Eighteen of these form the floor and long sides of a wire basket on a garden cart. Each runs down from the rim, across the floor and up again. Heights are from the centre of the rim, a loop of 5 mm wire whose long sides are 115 mm apart between centres. Two inner loops, 35 and 70 mm down, have outer faces 112 mm apart and touch the piece's sides. Four 3 mm floor wires cross beneath it, with their centres 108 mm down. The basket holds 5 kg, which may rest on as few as four of these pieces, so take 12.5 N at the middle of the floor. It stays outdoors; the yearly need is 360,000.

Wire joined at every crossing by resistance welding suits 360,000 pieces a year, so this is one U of 3 mm S235 wire, bent on a wire machine and coated with the finished basket.

With its ends taken as free, 12.5 N at mid-span gives 12.5 × 115 / 4 = 359 N mm. On 2.65 mm³ that is 136 MPa, against a yield of 235. A 2 mm wire would reach 457 MPa and bend.

The legs stand 115 mm apart between centres, so their inner sides touch the two inner loops. Their tips end 2.5 mm below the rim's centre, against its underside. The floor's centre is 105 mm down, where the wire rests on the floor wires; welding needs that contact.

Both corners have a 5 mm centre-line radius, small enough to keep the floor flat nearly to the sides.

The model, in CadQuery:

```python
"""Cross wire."""

import cadquery as cq

WIRE_D = 3
RIM_WIRE_D = 5
WIRE_R = 5
BASKET_H = 105
BASKET_DEEP = 115

half = BASKET_DEEP / 2
top = -RIM_WIRE_D / 2
bottom = -BASKET_H

centre = (
    cq.Workplane("XZ")
    .moveTo(-half, top)
    .lineTo(-half, bottom + WIRE_R)
    .tangentArcPoint((WIRE_R, -WIRE_R))
    .lineTo(half - WIRE_R, bottom)
    .tangentArcPoint((WIRE_R, WIRE_R))
    .lineTo(half, top)
)

result = (
    cq.Workplane("XY", origin=(-half, 0, top))
    .circle(WIRE_D / 2)
    .sweep(centre)
)
```
